This shaft carries drive from a toy's central gearbox to a pinion on each side. Distances are from its middle.
- Output gear: hexagon bore 2.5 mm across flats, hub ends at ±7.5 mm. Slots 1.3 mm wide in its ends, over two opposite flats, start at ±6.8 mm. The gear must not slide along the shaft.
- Gearbox walls: 3.5 mm round holes, to be passed without touching.
- Side pinions: hexagon bores 2.6 mm across flats, from 26 to 38 mm each side. A child slides them on and off.
- Torque: 85 N mm at stall, possibly all to one side.
- Indoor use, handled by children; 100,000 a year.

Drawn hexagon wire already has the section that the bores ask for, so the shaft is simply cut to length. In C45 at 2.5 mm across flats, the full 85 N mm gives about 5.3 × 85/2.5³ = 29 MPa in torsion. Over the 18.5 mm from gear to pinion it twists about a quarter of a degree, far less than the 4 degrees or so each way that the play in the pinions' bores allows. Its corners measure 2.9 mm and pass the 3.5 mm holes.

I make it 80 mm long, which brings each end 2 mm beyond its pinion. Both ends are chamfered so that they find the bores. Nickel plating keeps rust off.

Once the gear is on, a chisel raises four lugs, on two flats at each end of the hub. They are 0.9 mm wide and 0.3 mm high, and sit in the hub's slots. That fixes the gear without a pin or a cross hole.

The part in build123d (millimetres):

```python
"""Cross shaft. Once the output gear is on, a chisel throws up a lug from two flats at each end of its hub."""

import math
from build123d import *

LEAD_IN = 0.3
SHAFT_AF, SHAFT_L = 2.5, 80
STAKE_AT, STAKE_W, STAKE_L, STAKE_H = 6.8, 0.9, 0.5, 0.3  # four lugs keep the shaft in the output gear


def shaft_blank():
    """Both ends are chamfered, for the gears that slide on."""
    corner_r = SHAFT_AF / math.sqrt(3)
    with BuildPart() as blank:
        with BuildSketch():
            RegularPolygon(corner_r, 6)
        extrude(amount=SHAFT_L / 2, both=True)
        for end in (-SHAFT_L / 2, SHAFT_L / 2):
            with BuildSketch(Plane.XZ):
                Polygon((corner_r - LEAD_IN, end), (corner_r + LEAD_IN, end), (corner_r + LEAD_IN, end - math.copysign(2 * LEAD_IN, end)), align=None)
            revolve(axis=Axis.Z, mode=Mode.SUBTRACT)
    return blank.part


with BuildPart() as shaft:
    add(shaft_blank())
    for flat, end in ((flat, end) for flat in (-1, 1) for end in (-1, 1)):
        with Locations((0, flat * (SHAFT_AF + STAKE_H) / 2, end * (STAKE_AT + STAKE_L / 2))):
            Box(STAKE_W, STAKE_H, STAKE_L)
            with Locations((0, -flat * STAKE_H, end * STAKE_L)):
                Box(STAKE_W, STAKE_H, STAKE_L, mode=Mode.SUBTRACT)

result = shaft.part
```
